Right half of a toy puppy's body; it carries two swinging legs and closes on a left half. 100,000 a year, indoor use, 0.8 m drops.

Datum: shoulder axis and seam plane; positions are (toward tail, up), in mm.
- Front leg: journal 11 across at (0, 0); leg face 33 from the seam.
- Hind leg: journal 34.2 at (85, 0); leg face 31 from the seam. Its hub flange, 37.4 across, lies 22 to 24 from the seam and has two opposite 147° notches. The leg must stop after 137°, against 0.9 N m.
- Left shell: five 4.8 bosses for 2.3 tapping screws, tips 5.3 past the seam, at (−12.5, −24.5), (111.5, −14), (112.5, 6), (60, 20.8), (25, 24). The last two pass through 1.5 thick gear-case ears, to be clamped.
- Neck: journal 22.1 through (−8, 25), leaning 28° forward. Its lug, 4 wide and 2.5 thick, points back and reaches 16 from the neck's axis; it must stop after 50° toward this side.
- Collar: bore 33.4, with a 3.2 wide keyway at the back; it snaps on round the neck.
- Tail: root 11.2 at (106, 24.5), leaning 30° back.
- Upright circuit board, 1.6 thick, at −17; its tab is 12 high, centred at −5, and lies 20 to 23 from the seam.
- Battery box: its flanges, 1.4 thick with their underside at −31, end at 5.2 and 70.8 toward the tail. Its door, 27 wide, fills the belly from 8 to 68.
- Power switch: 12.7 long, 6.9 wide, 8 high, centred at 82 toward the tail, underside at −32.4; its lever points down and travels 4.

The shell is housing, bearing and end stop in one, so it is a single ABS injection moulding with 2 mm walls, drafted 1.2° from the seam.

Both legs turn directly in it. The bores are 11.4 and 34.6 mm, 0.4 over the journals, which leaves room for moulding scatter. They are 7.5 and 6.3 mm long, and their mouths are chamfered.

Two keys stand in the hub's notches. At a radius of about 18 mm, 0.9 N m puts 25 N on each; over 1.2 × 2 mm of contact that is about 10 MPa.

Five tubes receive the left shell's bosses. Each takes the boss tip 1 mm deep, so the screws don't have to locate the halves, and has a well for the screw's head. The two upper tubes also press on the gear case's ears. In recesses 1 mm deep the boss tips would bottom just as these tubes meet the ears, and an ear moulded slightly thin would stay loose. So the recesses in these two are 1.2 mm deep, which leaves the screws 0.2 mm to draw the tubes onto the ears, and 1.3 mm of plastic under their heads instead of 1.5. A groove along the seam takes the other half's tongue. Half-seats for neck and tail lie in the seam, so both are trapped on closing, and a slotted rib holds the board's tab.

The part in CadQuery (millimetres):

```python
"""Right shell. x runs toward the tail, y up from the floor, z from the seam to the dog's left, so the shell lies below z = 0. The shoulder axis is at (2, 80)."""

import math
import cadquery as cq

DRAFT = 1.2  # shells, degrees
CORE_DRAFT = 0.6  # bosses, ribs and wells
WALL = 2
LIP = 1.2  # height of the tongue along a seam
RELIEF = 0.45  # depth of the moulded panel lines
FAR = 80  # reaches through any wall
SHELL_SCREW = (2.3, 1.85, 4.8, 5)
SPIGOT, SEAT = 1, 1.5  # a boss enters its mate by SPIGOT; SEAT lies under the head
TIP_GAP = 0.2  # beyond the boss tips in the two tubes that clamp the gear case's ears; taken from SEAT
LEAD_IN = 0.4
SHOULDER, HIP = (2, 80), (87, 80)
HIP_RANGE = (-62, 75)
NECK_RANGE = 50
NECK_AT = (-6, 105)
COLLAR_TILT = 28
TAIL_AT, TAIL_TILT = (108, 104.5), 30
BODY = [(y, z0, z1, w, w, n, n) for y, z0, z1, w, n in [
    (-27, 77, 83, 3, 2.5), (-27, 65, 95, 23, 2.5), (-19, 53, 105, 35, 2.7), (-1, 45, 112, 31, 2.8), (17, 43, 119, 29, 2.6), (34, 45, 109, 28, 2.6),
    (50, 47, 106, 27, 2.6), (70, 45, 109, 29, 2.7), (93, 44, 111, 30, 2.8), (113, 50, 108, 28, 2.7), (123, 66, 98, 15, 2.5), (123, 79, 85, 3, 2.5)]]
SHOULDER_RING, HIP_RING = (43, 32.5), (42, 30.5)  # diameter, face
RING_GROOVE = (20.2, 1)  # radius, width
SHOULDER_JOURNAL, SHOULDER_BEARING = 11, 25  # diameter, inner end
HIP_JOURNAL = 34.2
HIP_BEARING = 24.2
HIP_STOP = (17.5, 10)  # inner radius and arc of the keys that stop the hips
PLAY = 0.4  # on the diameter of moulded bearings
DECK, DECK_T = -1.2, 3  # the flat under the collar, along the neck's axis
MOUND = (25, 18, 14)  # radius at the deck, flare, depth
COLLAR_SEAT = (30, 33.2, 3, 0.6)  # bore, outside, top, barb
BODY_SCREWS = [(-10.5, 55.5), (113.5, 66), (114.5, 86), (62, 100.8), (27, 104)]  # the last two carry the gear case
FLANK_BAND = (20, 70, 76.5, 80)
CHEST_DENT, FLANK_DENT = [(-25, 72.8), (-17, 74.5), (-17, 79.5), (-25, 76.6)], [(63, 66), (72, 67.5), (72, 71), (63, 69)]
CHEST_LEDGE = 22.6  # from the seam: the chest's dent ends on it, square to the skin
HIP_ARCH = [(61, 84), (65, 97), (76, 103), (98, 103), (109, 97), (108, 84)]
SHOULDER_LINE, BELLY_LINE = ([(6, 104.3), (21, 99.6), (31.5, 86)], 1.8), ([(62, 50.2), (76, 51.2), (88, 48.6)], 0.9)  # arcs and their widths
BELLY_LEDGE = [(62, 16.9), (75, 20.4), (88, 16.9)]  # seen from below, the belly's line ends on this arc and not in a feather edge
NECK_JOURNAL = 22.1
NECK_LUG = (4, 16, 2.5)  # width, reach, thickness
CASE_PLATE = 1.5
CASE_FLOOR = -2.8
HUB_FLANGE = (37.4, 22)
BAY_WALL = 1.4
BAY_AT = (37, 49)  # middle of the mouth
DOOR = (27, 10, 70, 66.4)  # width, from, to, screw
SWITCH_AT = (84, 47.6)
SWITCH = (12.7, 6.9, 8, 4)
MAIN_BOARD, MAIN_BOARD_AT, BOARD_TAB = (40, 32, 1.6), (-15, 75), (3, 12)


def polar(at, r, angle):
    return at[0] + r * math.cos(math.radians(angle)), at[1] + r * math.sin(math.radians(angle))


def slope(degrees):
    return math.tan(math.radians(degrees))


def turn(x=0, y=0, z=0):
    """A turn about one of the axes."""
    return cq.Location((0, 0, 0), (x, y, z))


BODY_JOINT = CASE_FLOOR - CASE_PLATE - SPIGOT
NECK_IN_BODY = cq.Location(cq.Plane(origin=(*NECK_AT, 0), xDir=(0, 0, 1), normal=(*polar((0, 0), 1, 90 + COLLAR_TILT), 0)))
ACROSS_NECK = cq.Location((*NECK_AT, 0), (0, 0, COLLAR_TILT))
TAIL_SEAT = cq.Location((*TAIL_AT, 0), (0, 0, -TAIL_TILT))


def post(at, d, z0, z1, grow=0.0):
    foot, way, high = cq.Vector(*at, z0), cq.Vector(0, 0, z1 - z0), abs(z1 - z0)
    if grow:
        return cq.Solid.makeCone(d / 2, d / 2 + high * slope(grow), high, foot, way)
    return cq.Solid.makeCylinder(d / 2, high, foot, way)


def drum(at, d, z, up, down):
    """A round feature drafted both ways from z."""
    return post(at, d, z, up, CORE_DRAFT).fuse(post(at, d, z, down, CORE_DRAFT))


def facets(low, high):
    """The solid between two polygons."""
    sides = [(low[k - 1], low[k], high[k], high[k - 1]) for k in range(len(low))]
    faces = [cq.Face.makeFromWires(cq.Wire.makePolygon(corners, close=True)) for corners in (low, high, *sides)]
    return cq.Solid.makeSolid(cq.Shell.makeShell(faces))


def widened(points, by):
    """An outline, given anticlockwise, moved outward."""
    moved = []
    for before, here, after in zip([points[-1], *points], points, [*points[1:], points[0]]):
        a = (cq.Vector(*here) - cq.Vector(*before)).normalized()
        b = (cq.Vector(*after) - cq.Vector(*here)).normalized()
        out = by / (1 + a.dot(b))
        moved.append((here[0] + (a + b).y * out, here[1] - (a + b).x * out))
    return moved


def prism(points, z0, z1, grow=0.0):
    return facets([(*p, z0) for p in points], [(*p, z1) for p in widened(points, abs(z1 - z0) * slope(grow))])


def block(x0, x1, y0, y1, z0, z1, grow=0.0):
    (x0, x1), (y0, y1) = sorted((x0, x1)), sorted((y0, y1))
    return prism([(x0, y0), (x1, y0), (x1, y1), (x0, y1)], z0, z1, grow)


def stripe(points, wide, z0, z1):
    """A band along the arc through three points."""
    points = [cq.Vector(*p) for p in points]
    arc = cq.Edge.makeThreePointArc(*points)
    out = [(p - arc.arcCenter()).normalized() * (wide / 2) for p in points]
    outer, inner = [p + o for p, o in zip(points, out)], [p - o for p, o in zip(points, out)]
    start = points[0] - arc.tangentAt(0) * (wide / 2)
    end = points[2] + arc.tangentAt(1) * (wide / 2)
    return (
        cq.Workplane("XY", origin=(0, 0, z0))
        .moveTo(outer[0].x, outer[0].y)
        .threePointArc(outer[1], outer[2])
        .threePointArc(end, inner[2])
        .threePointArc(inner[1], inner[0])
        .threePointArc(start, outer[0])
        .close()
        .extrude(z1 - z0)
        .val()
    )


def past(z, way):
    """All that lies beyond z."""
    return block(-200, 200, -200, 200, z, z + way * 200)


def flat(level, half=1):
    """All that lies above a drafted flat across the seam."""
    return block(0, 100, -150, 150, -100, 100).moved(cq.Location((0, level, 0), (0, 0, 90)) * turn(y=-half * DRAFT))


def turned(profile, arc=360):
    """A polygon of (radius, z) turned about z."""
    return cq.Workplane("XZ").polyline(profile).close().revolve(arc, (0, 0), (0, 1)).val()


def totals(steps):
    """The running total of the steps, from 0."""
    run = [0]
    for step in steps:
        run.append(run[-1] + step)
    return run


def span_at(run, here):
    """The index of the last total that is not beyond here."""
    return sum(r <= here for r in run) - 1


def steered(rows, sections):
    """Sections at even steps along the smooth curves that the rows steer."""
    spans, fine = len(rows) - 3, []
    knots = [0] * 3 + list(range(spans + 1)) + [spans] * 3
    for step in range(401):
        u = spans * step / 400
        first = min(int(u), spans - 1)
        blend = rows[first:first + 4]
        for level in (1, 2, 3):
            shares = [(u - knots[first + k + level]) / (knots[first + k + 4] - knots[first + k + level]) for k in range(4 - level)]
            blend = [[p + (q - p) * share for p, q in zip(a, b)] for share, a, b in zip(shares, blend, blend[1:])]
        fine.append(blend[0])
    run = totals(math.hypot(b[0] - a[0], max(abs(q - p) for p, q in zip(a[1:5], b[1:5]))) for a, b in zip(fine, fine[1:]))
    for k in range(sections):
        here = run[-1] * k / (sections - 1)
        i = min(span_at(run, here), 399)
        rate = [q - p for p, q in zip(fine[i], fine[i + 1])]
        yield [p + r * (here - run[i]) / (run[i + 1] - run[i]) for p, r in zip(fine[i], rate)], rate


def shrunk(row, rate, inset):
    """The section that lies inset under the skin."""
    normals = [cq.Vector(-out * r, rate[0], 0).normalized() for out, r in zip((-1, 1, 1, 1), rate[1:5])]
    along = inset * sum(n.x for n in normals) / 4
    across = [(inset - along * n.x) / max(n.y, 0.3) for n in normals]
    return [row[0] - along, row[1] + across[0], row[2] - across[1], row[3] - across[2], row[4] - across[3], *row[5:]]


def arch(row, along, lean):
    """One side of a section, drafted from the seam by along and lean, and carried on past the seam."""
    t, a0, a1 = row[:3]
    reach, power = row[4], row[6]
    wide = (a1 - a0) / 2
    fine = []
    for k in range(401):
        rise = math.sin(k * math.pi / 400) ** (2 / power) if 0 < k < 400 else 0
        c = math.cos(k * math.pi / 400)
        fine.append(cq.Vector((wide - lean * reach * rise) * math.copysign(abs(c) ** (2 / power), c), reach * rise, 0))
    run = totals((b - a).Length for a, b in zip(fine, fine[1:]))
    step = run[-1] / 12
    spots = [(span_at(run, step * k), step * k) for k in range(1, 12)]
    points = [fine[0], *(fine[i] + (fine[i + 1] - fine[i]) * ((s - run[i]) / (run[i + 1] - run[i])) for i, s in spots), fine[-1]]
    down = max(step, LIP + 0.4)
    points = [cq.Vector(wide + lean * down, -down, 0), *points, cq.Vector(-wide - lean * down, -down, 0)]
    ways = [cq.Vector(-along * way, -lean, way) * step for way in (1, -1)]
    return cq.Edge.makeSpline([cq.Vector(t - along * p.y, a0 + wide + p.x, p.y) for p in points], ways, parameters=list(range(len(points))), scale=False)


def body_skin(inset):
    """The smooth solid that the rows steer, inset under its surface; one side of the seam and a little more."""
    wires = []
    for row, rate in steered(BODY, 36):
        outward = cq.Vector((rate[1] - rate[2]) / 2, rate[0], 0).normalized()
        edge = arch(shrunk(row, rate, inset), slope(DRAFT) * outward.x, slope(DRAFT) * outward.y)
        wires.append(cq.Wire.assembleEdges([edge, cq.Edge.makeLine(edge.endPoint(), edge.startPoint())]))
    return cq.Solid.makeLoft(wires)


def hollow(form, wall, inside):
    """One half shell of a form, with bosses and ribs that end on its wall, and a groove along the seam."""
    groove = form(wall / 2 - 0.05).cut(past(LIP + 0.2, 1)).cut(*inside)
    cavity = form(wall).cut(*inside)
    return form(0).cut(past(0, -1)).cut(groove).clean().cut(cavity).clean()


def tube(at, screw, z):
    return post(at, screw[3] + 2.3, z - SPIGOT, z + FAR, CORE_DRAFT)


def well(at, screw, z, gap=0.0):
    return [post(at, screw[2] + 0.25, z + gap, z - (SPIGOT + 0.1)), post(at, screw[0] + 0.3, z - 1, z + SEAT + 1),
            post(at, screw[3], z + SEAT, z + FAR, CORE_DRAFT)]


def trunk(inset):
    """The skin with the mound on which the collar sits."""
    radius, flare, deep = MOUND
    mound = post((0, 0), 2 * (radius - inset - 3 * slope(flare)), DECK + 3, DECK - deep - inset, flare)
    return body_skin(inset).fuse(mound.moved(NECK_IN_BODY)).clean()


def deck(level):
    return flat(level).moved(ACROSS_NECK)


def body_form(inset):
    rings = [post(at, d - 2 * inset, face - inset, 12, 3) for at, (d, face) in ((SHOULDER, SHOULDER_RING), (HIP, HIP_RING))]
    return trunk(inset).fuse(*rings).cut(deck(DECK - inset * DECK_T / WALL), flat(-inset).moved(TAIL_SEAT))


def hip_stop(middle):
    """A key in the notch of the hub's flange."""
    radius, arc = HIP_STOP
    corners = [polar(HIP, r, middle + way * k * arc / 2) for r, way in ((HIP_RING[0] / 2 - 1, 1), (radius, -1)) for k in (-1, 0, 1)]
    return prism(corners, HUB_FLANGE[1], HIP_BEARING + 0.3, 1)


def neck_stop():
    """A rib under the deck; the neck's lug meets its bevel."""
    wide, _, thick = NECK_LUG
    swept = block(-30, wide / 2 + 0.02, 0, 30, -15, 0).moved(NECK_IN_BODY * turn(z=-NECK_RANGE))
    return block(5.6, 9.2, DECK - DECK_T - 0.5 - thick, DECK - 1, 12.2, FAR, CORE_DRAFT).moved(ACROSS_NECK).cut(swept)


def body_ribs():
    """What both shells carry inside"""
    board, middle, tab = *MAIN_BOARD_AT, BOARD_TAB[1] / 2
    ribs = [post(SHOULDER, SHOULDER_JOURNAL + 4, SHOULDER_BEARING, FAR, CORE_DRAFT), post(HIP, HIP_RING[0] - 1.6, HIP_BEARING, FAR, CORE_DRAFT),
            neck_stop(), *(hip_stop(middle + sum(HIP_RANGE) / 2) for middle in (90, 270)),
            block(board - 1.5, board + MAIN_BOARD[2] + 1.5, middle - tab - 1.5, middle + tab + 1.5, MAIN_BOARD[0] / 2 + 0.2, FAR, CORE_DRAFT)]
    for y0, y1 in ((DOOR[1] - 3, DOOR[1] - 0.4), (DOOR[2] + 0.4, DOOR[2] + 3)):  # the battery box's flanges slide in between these
        ribs += [block(y0, y1, BAY_AT[1] + BAY_WALL + 0.25, BAY_AT[1] + BAY_WALL + 1.5, 0, FAR, CORE_DRAFT), block(y0, y1, 40, BAY_AT[1] - 0.15, 4.5, FAR, CORE_DRAFT)]
    return ribs + [block(SWITCH_AT[0] + way * 5.6, SWITCH_AT[0] + way * 8.1, 40, SWITCH_AT[1] + SWITCH[2] + 1.6, LIP + 0.3, FAR, CORE_DRAFT) for way in (1, -1)]


def body_openings():
    """Seats that lie in the seam: neck, tail, battery door and switch"""
    bore, _, top, _ = COLLAR_SEAT
    counterbore = post((0, 0), bore, DECK - 1, top + 1).moved(NECK_IN_BODY).intersect(flat(DECK - 0.3, -1).moved(ACROSS_NECK))
    return [post((0, 0), NECK_JOURNAL + 0.3, DECK - DECK_T - 1, DECK + 1).moved(NECK_IN_BODY), counterbore,
            post((0, 0), 11.3, -WALL - 1, 1).moved(TAIL_SEAT * turn(x=-90)), block(4, 7.1, -WALL - 1, 1, -2, 1.5).moved(TAIL_SEAT),
            block(DOOR[1] - 0.15, DOOR[2] + 0.15, 35, BAY_AT[1] + 3, DOOR[0] / 2 + 0.2, -2, CORE_DRAFT),
            block(SWITCH_AT[0] - SWITCH[3] - 0.3, SWITCH_AT[0] + SWITCH[3] + 0.3, 35, SWITCH_AT[1] + 1, -2, 1.9)]


def belly_line(under):
    (points, wide), ledge = BELLY_LINE, cq.Edge.makeThreePointArc(*(cq.Vector(y, 40, x) for y, x in BELLY_LEDGE))
    band = stripe([(y, z - wide / 2) for y, z in points], 2 * wide, 8, 40)
    return band.cut(cq.Solid.makeCylinder(ledge.radius(), 20, ledge.arcCenter(), cq.Vector(0, 1, 0))).cut(under)


def panel_lines():
    y0, y1, z0, z1 = FLANK_BAND
    under = body_skin(RELIEF)
    dents = [block(y0, y1, z0, z1, 15, 40), prism(CHEST_DENT, CHEST_LEDGE, 40), prism(FLANK_DENT, 15, 40), prism(HIP_ARCH[::-1], 10, 40)]
    rings = [post(at, d + 1.5, 0, 50) for at, (d, _) in ((SHOULDER, SHOULDER_RING), (HIP, HIP_RING))]
    radius, wide = RING_GROOVE
    arcs = [turned([(r, -0.6), (r + wide, -0.6), (r + wide, 1), (r, 1)], span).moved(cq.Location((*at, face), (0, 0, start)))
            for at, (d, face), r in ((SHOULDER, SHOULDER_RING, radius - 0.4), (HIP, HIP_RING, radius - 1)) for start, span in ((40, 70), (155, 85))]
    return [dent.cut(*rings).cut(under) for dent in dents] + arcs + [stripe(*SHOULDER_LINE, 12, 40).cut(trunk(RELIEF)), belly_line(under)]


def body_shell(pillars, holes):
    """The shell, drawn on the left side."""
    bore, outside, top, barb = COLLAR_SEAT
    board, middle, tab = *MAIN_BOARD_AT, BOARD_TAB[1] / 2
    shell = hollow(body_form, WALL, body_ribs() + pillars)

    snap = turned([(bore / 2, 1.55), (outside / 2 + barb, 1.6), (outside / 2 - 0.1, top - 0.1), (bore / 2, top - 0.1)], 40).moved(turn(z=-20))
    seat = post((0, 0), outside, DECK - 0.8, top).fuse(snap).fuse(block(-1.5, 1.5, bore / 2, 17.3, DECK - 0.8, 1.5)).clean()
    shell = shell.fuse(seat.moved(NECK_IN_BODY).intersect(past(0, 1))).clean()  # the collar snaps onto this

    shell = shell.cut(*body_openings()).clean()
    shell = shell.cut(*panel_lines()).clean()
    shell = shell.cut(*[post(at, d + PLAY - 0.4, face - LEAD_IN - 0.2, face + 0.1, 45)  # lead-ins, which clear the fillets of the legs' journals
                        for at, d, face in ((SHOULDER, SHOULDER_JOURNAL, SHOULDER_RING[1]), (HIP, HIP_JOURNAL, HIP_RING[1]))]).clean()
    return shell.cut(
        drum(SHOULDER, SHOULDER_JOURNAL + PLAY, SHOULDER_RING[1] - 0.7, 40, SHOULDER_BEARING - 1),
        drum(HIP, HIP_JOURNAL + PLAY, HIP_RING[1] - 0.7, 40, HIP_BEARING - 1),
        block(board - 0.1, board + MAIN_BOARD[2] + 0.1, middle - tab - 0.1, middle + tab + 0.1, MAIN_BOARD[0] / 2, MAIN_BOARD[0] / 2 + BOARD_TAB[0] + 0.1),
        block(SWITCH_AT[0] - SWITCH[0] / 2 - 0.1, SWITCH_AT[0] + SWITCH[0] / 2 + 0.1, SWITCH_AT[1] - 0.05, SWITCH_AT[1] + SWITCH[2] + 0.1, SWITCH[1] / 2 + 0.1, -0.1,
              CORE_DRAFT),
        *holes,
    ).clean()


wells = [hole for at in BODY_SCREWS for hole in well(at, SHELL_SCREW, -BODY_JOINT, TIP_GAP * (at in BODY_SCREWS[-2:]))]

result = cq.Workplane(obj=body_shell([tube(at, SHELL_SCREW, -BODY_JOINT) for at in BODY_SCREWS], wells).mirror("XY"))
```
